We need the pin that holds the base of a hydraulic cylinder in its fork on a demolition robot's arm. Measure from the middle of the joint. The cylinder's eye holds two bronze bushes of 50 mm bore, each lying from 5 to 55 mm out. Fork bosses, also bored 50 mm, run from 60 to 100 mm on both sides. At the second place of use they end at 93 mm, and a sheet guard's ears, with 51 mm holes, hang on the pin from 94 to 98.8 mm.

The load is 212 kN at most, when the cylinder is forced back, and it reverses. The eye swings slowly in slurry and dust. Grease comes in through the eye. The pin must not work loose in the fork, yet a site workshop has to draw it out from one side. We build 240 a year.

Each bush passes on 106 kN at 30 mm from the middle, and the boss answers at about 80 mm. Bending is 106 kN × 50 mm = 5.3 kN·m, or 432 MPa in a solid 50 mm pin. That calls for 42CrMo4, turned, hardened and ground. The bushes see 106,000 / (50 × 50) = 42 MPa. Since grease comes through the eye, the shank needs no drilling.

The shank is 0.06 mm under size, so it slides in by hand as far as the seat next to its head. A head 63.5 mm across and 6 mm thick stops it on one side. The pin comes out towards that side, and a blank head would give a workshop nothing to pull on. An M16 thread, 24 mm deep, is therefore cut in the middle of the head. The shank and tail are 200 mm long, to the outer faces of the wider fork.

Play would let the reversing load hammer the bores. The last 32 mm is therefore a cone, falling from 47.6 to 39.6 mm in diameter, for a slit sleeve that spreads in the boss. An M12 thread, 24 mm deep in the tail, takes the bolt that drives the sleeve up.

The sleeve takes up the play in the tail's boss only. A plain shank would keep its 0.06 mm in the head's boss, and that bore would still be hammered. The 38 mm next to the head are therefore a seat ground to 50 p6, with a 2 mm lead-in; this seat stops short of the eye. I ask the fork's designer to bore both bosses in line to 50 H7 after welding. The seat is then 0.001 to 0.042 mm larger than its bore, where m6 could still leave 0.016 mm of play.

The seat has to be pressed or driven in. At its tightest the boss grips it with about 50 MPa, so drawing it takes 50 × π × 50 × 36 × 0.15 = 42 kN at a friction of 0.15. An M16 bolt of class 8.8 bears 90 kN.

CAD program (FreeCAD, mm):

```python
"""Base pin. z = 0 is the inner face of the head, the middle of the joint lies at z = 100, and the tail ends at z = 200."""

import FreeCAD as App
import Part
from FreeCAD import Vector

PITCH = {3: 0.5, 4: 0.7, 5: 0.8, 6: 1, 8: 1.25, 10: 1.5, 12: 1.75, 16: 2, 20: 2.5}
TAP_DRILL = {3: 2.5, 4: 3.3, 5: 4.2, 6: 5, 8: 6.8, 10: 8.5, 12: 10.2, 16: 14, 20: 17.5}
PIN_PLAY = 0.06
CAP_T, CAP_THREAD = 6, 24
PULL_THREAD = 16, 24  # size and depth of the thread in the head, by which the pin is drawn out
SEAT_PRESS, SEAT_L, SEAT_LEAD = 0.034, 38, 2  # the seat next to the head: the middle of p6, its length, and the lead-in within that
LINK_PIN = 100  # half the grip of the pin
CONE_STEP = 1.2
CONE_SLOPE = 1 / 8


def profile(corners):
    """Half the section (radius, z) of a round piece."""
    points = [Vector(r, 0, z) for r, z in corners]
    return Part.Face(Part.makePolygon(points + points[:1]))


def revolve(face):
    return face.revolve(Vector(0, 0, 0), Vector(0, 0, 1), 360)


def tap_hole(d, depth):
    """A blind thread down from z = 0, with its drilled run-out."""
    core, end = TAP_DRILL[d] / 2, depth + 3 * PITCH[d]
    return revolve(profile([(0, 0), (d / 2, 0), (d / 2, -depth), (core, -depth), (core, -end), (0, -end - 0.6 * core)]))


pin, cap = 50, 63.5
length, cone = 2 * LINK_PIN, 32
head, shank, foot = cap / 2, (pin - PIN_PLAY) / 2, pin / 2 - CONE_STEP
seat = (pin + SEAT_PRESS) / 2
chamfer = 1.5

piece = revolve(profile([
    (0, -CAP_T), (head - chamfer, -CAP_T), (head, -CAP_T + chamfer), (head, 0),
    (seat, 0), (seat, SEAT_L - SEAT_LEAD), (shank, SEAT_L),
    (shank, length - cone - shank + foot), (foot, length - cone),
    (foot - cone * CONE_SLOPE, length), (0, length),
]))
piece = piece.cut(tap_hole(12, CAP_THREAD).translated(Vector(0, 0, length)))
pull_hole = tap_hole(*PULL_THREAD).rotated(Vector(0, 0, 0), Vector(0, 1, 0), 180)
piece = piece.cut(pull_hole.translated(Vector(0, 0, -CAP_T)))

result = piece
Part.show(result)
```
